Design the cover that holds a floor robot's left drive wheel on its swing arm. Axes: x rearward from the axle, y leftward from the robot's centreline, z up from the floor, in mm. It stands on the chassis at z = 22, with 2.9 mm screws from below at (−65, 87), (−65, 108) and (39.7, 112) and Ø2.6 dowels at (−65, 97.5) and (28, 125.4). The tyre, Ø65 × 16, is centred at y = 108.5, z = 32.5. The arm turns 28° down about a Ø4 × 45 pin at x = −52, z = 31; both ends need stops. Its back is round, radius 19.5 about the axle. A lug at y = 85 to 87.5 rises to z = 77; lowered, its rounded end reaches x = −14, z = 61. A 9 N spring pulls the lug from x = 29, y = 91.3, z = 73. A slotted switch with a 3.4 gap sits on top at (−18.5, 99.3) and reads the arm's flag. The wheel motor's lead, 2.4 wide, comes up through the roof at (−57, 106). The ceiling is at z = 77.6. Worst wheel load: 60 N. Yearly: 200,000.

Pivot, stops, spring post and switch must keep their places relative to one another, so one stiff moulding carries them all: PBT with 30% glass, which hardly swells near a wet mop. Slides core the pin's holes.

It is a box with 2.8 mm walls and a 2.2 mm roof. The inside of the roof lies at z = 66.6, 1.6 mm above the tyre. Both walls hold the pin in Ø3.96 mm holes, so it is loaded on two sides.

Two ribs hang from the roof as stops. One meets the raised arm's round back 6 mm behind the axle and presses square to it, on a lever of 49 mm about the pin, with 60 × 52/49 = 64 N. The other stands where the lug arrives after 28°.

Slots in the roof let the lug, spring, flag and motor's lead through. The spring's peg is Ø3.6 mm, ends at z = 76 and has a lip that keeps the hook on. A small key stands in the switch's slot and keeps the switch in line with the flag.

The model, in FreeCAD:

```python
"""Left wheel housing. It is drawn with y to the left, as in the brief, and mirrored at the end, so the finished solid lies at negative y."""

import FreeCAD as App
import Part
from FreeCAD import Vector
from math import atan2, cos, degrees, radians, sin, sqrt, tan


def polar(r, angle, centre=(0, 0)):
    return centre[0] + r * cos(radians(angle)), centre[1] + r * sin(radians(angle))


def turned(point, angle, centre=(0, 0)):
    """A point of a unit that stands at centre, turned by angle."""
    return polar(point[1], angle + 90, polar(point[0], angle, centre))


def heading(a, b):
    return degrees(atan2(b[1] - a[1], b[0] - a[0]))


DRAFT = 1.0
TALL_DRAFT = 0.6
SHUT_DRAFT = 3
BLEND = 1.0
FLOOR_TOP = 22
BIG, SMALL = dict(pilot=2.3, boss=6.6), dict(pilot=1.75, boss=5.2)
LEAD_IN = 0.4
PEG_D, PEG_LIP = 3.6, 1.3  # a peg for a spring's hook
ARM_PIN_HOLE = 3.96
TYRE_D = 65
TYRE_W = 16
TRACK = 217
AXLE_Z, WHEEL_GAP = TYRE_D / 2, 1.2
CASE_Y, CASE_DEEP, ARM_DROP = TRACK / 2 - TYRE_W / 2 - WHEEL_GAP, 14.3, 28
ARM_PIVOT, WHEEL_MOTOR, ARM_PEG, ARM_STOP = (-52, -1.5), (-43.5, 17), (-48, 40.5), (-36, 40.5)
ARM = [(0, 0, 19.5), (*WHEEL_MOTOR, 14.6), (*ARM_PIVOT, 5)]
HOUSING, HOUSING_WALL, HOUSING_ROOF, HOUSING_TOP, SPRING_POST = (-59.6, 34.2, 80.3, 119.7), 2.8, 66.6, 68.8, (29, 91.3)
HOUSING_SCREWS = [((-65, 87), (-61.5, 87)), ((-65, 108), (-61.5, 108)), ((39.7, 112), (36.2, 112))]
SPRING_POST_TOP = AXLE_Z + ARM_PEG[1] + 3
HOUSING_DOWELS, DOWEL_D = [((-65, 97.5), (-61.5, 97.5)), ((28, 125.4), (28, 121.8))], 2.6
DROP_SWITCH = (-18.5, CASE_Y)
DROP_GAP, FORK_THROAT, DROP_KEY = 3.4, 9.5, (3, 1.5)  # the switch's slot, its end from the screw, and the length and height of the key that stands in it


def belt(centres, r, z):
    """The outline at height z that runs anticlockwise round circles of radius r."""
    following = centres[1:] + centres[:1]
    ways = [heading(a, b) for a, b in zip(centres, following)]
    edges = []
    for k, (a, b) in enumerate(zip(centres, following)):
        first = ways[k - 1] - 90
        sweep = (ways[k] - ways[k - 1]) % 360
        edges.append(Part.makeCircle(r, Vector(*a, z), Vector(0, 0, 1), first, first + sweep))
        edges.append(Part.makeLine(Vector(*polar(r, ways[k] - 90, a), z), Vector(*polar(r, ways[k] - 90, b), z)))
    return Part.Wire(edges)


def corners(x0, x1, y0, y1, r):
    """The centres of a rectangle's corner rounds."""
    return [(x0 + r, y0 + r), (x1 - r, y0 + r), (x1 - r, y1 - r), (x0 + r, y1 - r)]


def lean(height, draft=DRAFT):
    return abs(height) * tan(radians(draft))


def edges_at(shape, level):
    return [e for e in shape.Edges if all(abs(v.Z - level) < 1e-4 for v in e.Vertexes)]


def prism(centres, r, start, end, draft=DRAFT, blend=0.0):
    """A rounded outline extruded from one level to another; it narrows by the draft on the way, and blend rounds its far edges."""
    if draft:
        solid = Part.makeLoft([belt(centres, r, start), belt(centres, r - lean(end - start, draft), end)], True, True)
    else:
        solid = Part.Face(belt(centres, r, start)).extrude(Vector(0, 0, end - start))
    if blend:
        solid = solid.makeFillet(blend, edges_at(solid, end))
    return solid


def block(x0, x1, y0, y1, start, end, draft=DRAFT):
    """A sharp-cornered block that narrows by the draft from start to end."""
    wires = []
    for z, s in ((start, 0), (end, lean(end - start, draft))):
        points = [(x0 + s, y0 + s), (x1 - s, y0 + s), (x1 - s, y1 - s), (x0 + s, y1 - s), (x0 + s, y0 + s)]
        wires.append(Part.makePolygon([Vector(x, y, z) for x, y in points]))
    return Part.makeLoft(wires, True, True)


def box(x0, x1, y0, y1, z0, z1):
    return Part.makeBox(x1 - x0, y1 - y0, z1 - z0, Vector(x0, y0, z0))


def dropped(point):
    """Where a point of the arm lies when the wheel hangs free."""
    return turned((point[0] - ARM_PIVOT[0], point[1] - ARM_PIVOT[1]), -ARM_DROP, ARM_PIVOT)


x0, x1, y0, y1 = HOUSING
roof, top, stop = HOUSING_ROOF, HOUSING_TOP, dropped(ARM_STOP)
lug, throat = CASE_Y - CASE_DEEP, DROP_SWITCH[0] - FORK_THROAT

housing = prism(corners(*HOUSING, 4), 4 + HOUSING_WALL, FLOOR_TOP, top, TALL_DRAFT, blend=1.5)
ears = [prism([at, root], BIG["boss"] / 2, FLOOR_TOP, FLOOR_TOP + 9) for at, root in HOUSING_SCREWS]
ears += [prism([at, root], 5.6 / 2, FLOOR_TOP, FLOOR_TOP + 3, 0) for at, root in HOUSING_DOWELS]
housing = housing.fuse(ears).removeSplitter()
housing = housing.cut(prism(corners(*HOUSING, 4), 4, FLOOR_TOP, roof, TALL_DRAFT, blend=BLEND))

bore = (DOWEL_D + 0.3) / 2
for at, _ in HOUSING_DOWELS:
    foot = Vector(*at, FLOOR_TOP)
    housing = housing.cut(Part.makeCylinder(bore, 3, foot))
    housing = housing.cut(Part.makeCone(bore + lean(LEAD_IN, 30), bore, LEAD_IN, foot))
for at, _ in HOUSING_SCREWS:
    housing = housing.cut(Part.makeCylinder(BIG["pilot"] / 2, 9, Vector(*at, FLOOR_TOP)))

# the arm's two stops
face = stop[0] + 4 - lean(roof - AXLE_Z - stop[1])
low = AXLE_Z + sqrt(ARM[0][2] ** 2 - 6**2)
housing = housing.fuse([
    block(face, face + 2.2, y0 - 0.5, lug + 2.6, roof, AXLE_Z + stop[1] - 2.5),
    block(6 - lean(roof - low), 8, y0 - 0.5, lug + 2.6, roof, low),
]).removeSplitter()

# slots for the lug, the spring, the flag and the motor's lead
for slot in (
    box(ARM_PEG[0] - 7, face, lug - 0.7, lug + 4, roof, top),
    box(ARM_PEG[0] - 7, SPRING_POST[0] - 4, lug + 2.6, lug + 10.3, roof, top),
    box(x0 + 1, throat - DROP_KEY[0], CASE_Y - DROP_GAP / 2, CASE_Y + DROP_GAP / 2, roof - BLEND, top),
    prism(corners(x0 + 1, x0 + 11, y1 - 16, y1 - 8, 2), 2, roof - BLEND, top, 0),
):
    housing = housing.cut(slot)

# a peg with a lip, which keeps the spring's hook on
px, py = SPRING_POST
peg_high = SPRING_POST_TOP - top
under = SPRING_POST_TOP - 1.5
peg = Part.makeCone(PEG_D / 2, PEG_D / 2 - lean(peg_high, TALL_DRAFT), peg_high, Vector(px, py, top))
lip = box(px, px + PEG_D / 2 + PEG_LIP, py - 1.2, py + 1.2, under, SPRING_POST_TOP)
housing = housing.fuse(peg).fuse(lip).removeSplitter()
# the steel that forms the underside of the peg's lip; it comes through the plate from its back
housing = housing.cut(block(px + PEG_D / 2 - 0.3, px + PEG_D / 2 + PEG_LIP + 0.1, py - 1.3, py + 1.3, under, roof, -SHUT_DRAFT))

# keeps the switch in line with the flag
key = block(throat - DROP_KEY[0] + 0.1, throat - 0.1, CASE_Y - DROP_GAP / 2 + 0.1, CASE_Y + DROP_GAP / 2 - 0.1, top, top + DROP_KEY[1], SHUT_DRAFT)
boss = Part.makeCone(SMALL["boss"] / 2, SMALL["boss"] / 2 - lean(3), 3, Vector(*DROP_SWITCH, roof), Vector(0, 0, -1))
housing = housing.fuse([key, boss]).removeSplitter()
housing = housing.cut(Part.makeCylinder(SMALL["pilot"] / 2, top - roof + 3, Vector(*DROP_SWITCH, roof - 3)))
housing = housing.cut(Part.makeCylinder(ARM_PIN_HOLE / 2, y1 - y0 + 6, Vector(ARM_PIVOT[0], y0 - 3, AXLE_Z + ARM_PIVOT[1]), Vector(0, 1, 0)))

result = housing.removeSplitter().mirror(Vector(0, 0, 0), Vector(0, 1, 0))
Part.show(result)
```
